Three motor wires run along the top of each quadcopter arm, where a broken propeller or a branch can catch them. They need a cover.

- The arm's upper face is flat, 10.5 mm wide with 0.4 mm chamfers.
- The free length between motor and body is 66 mm.
- The wires have soft insulation and are 1.8 mm across.
- When an arm is changed, the wires stay soldered at both ends, so they must go in and out sideways, by hand.
- At full thrust the arm's end rises about 3 mm; the cover must stay on.
- The arm has no holes to spare for it.
- Rain, sun and wet grass.
- 6,000 a year, as cheap as possible.

The same section along its whole length makes this a job for extruded duct, sawn to 55 mm. Polycarbonate is tough enough for knocks and springs without cracking. Sun makes the plain grade brittle, so the duct is ordered in black, UV-stabilised polycarbonate.

The cover is 9.4 mm wide, so it stays within the arm's width, and 3.4 mm high. Inside, 2.2 mm of height above the floor lets the three wires lie side by side.

With no holes to use, it is taped down. The floor is 6.5 mm wide for a strip of foam tape, 6 mm wide and 0.4 mm thick, which gives as the arm bends.

The floor stops short of one wall, and that wall hangs free from the roof. With the tape's thickness it leaves a slit of 1.2 mm above the arm. A 1.8 mm wire squeezes through with a push and does not fall out by itself.

The model, in OpenSCAD:

```openscad
// Wire cover. A duct along x, with its floor on z = 0 and its slit toward -y.

$fn = 96;

COVER_L = 55;
COVER_OUTSIDE = [[4.7, 1.9, 1.5], [3.3, 3.4, 1.2]];  // half width, height, radius
COVER_INSIDE = [[4.1, 1.66, 0.9], [3.04, 2.8, 0.6]];
COVER_FLOOR = [6.5, 0.6];  // width, thickness
COVER_SLIT = 1.2;  // from the arm up to the free wall, tape included: the wires click in and out sideways, and stay soldered when an arm is changed
TAPE_T = 0.4;

function unit(v) = v / norm(v);
function reverse(list) = [for (i = [len(list) - 1 : -1 : 0]) list[i]];
function arch(half) = concat(half, [for (c = reverse(half)) [-c[0], c[1], c[2]]]);

// The arc that rounds corner p, between its neighbours a and b, with radius r.
function corner_arc(a, p, b, r) =
    let (
        u = unit(a - p),
        v = unit(b - p),
        angle = acos(u * v),
        centre = p + unit(u + v) * r / sin(angle / 2),
        start = p + u * r / tan(angle / 2) - centre,
        from = atan2(start[1], start[0]),
        sweep = sign(cross(-u, v)) * (180 - angle),
        steps = ceil($fn * abs(sweep) / 360)
    )
    [for (i = [0 : steps]) centre + r * [cos(from + sweep * i / steps), sin(from + sweep * i / steps)]];

// A face through the corners, each rounded with its own radius.
module outline(corners) {
    n = len(corners);
    xy = [for (c = corners) [c[0], c[1]]];
    polygon([
        for (i = [0 : n - 1])
            each corner_arc(xy[(i + n - 1) % n], xy[i], xy[(i + 1) % n], corners[i][2])
    ]);
}

// A floor, the wall toward +y, the roof, and a wall toward -y that hangs free.
module cover_section() {
    outer = COVER_OUTSIDE[0][0];
    inner = COVER_INSIDE[0][0];
    width = COVER_FLOOR[0];
    floor_t = COVER_FLOOR[1];
    lip = COVER_SLIT - TAPE_T;
    outline(concat(
        [[outer - width, 0, 0.2], [outer, 0, 0.3]],
        arch(COVER_OUTSIDE),
        [[-outer, lip, 0.2], [-inner, lip, 0.2]],
        reverse(arch(COVER_INSIDE)),
        [[inner, floor_t, 0.3], [outer - width, floor_t, 0.2]]
    ));
}

module cover() {
    rotate([90, 0, 90])
        linear_extrude(height = COVER_L, center = true)
            cover_section();
}

cover();
```
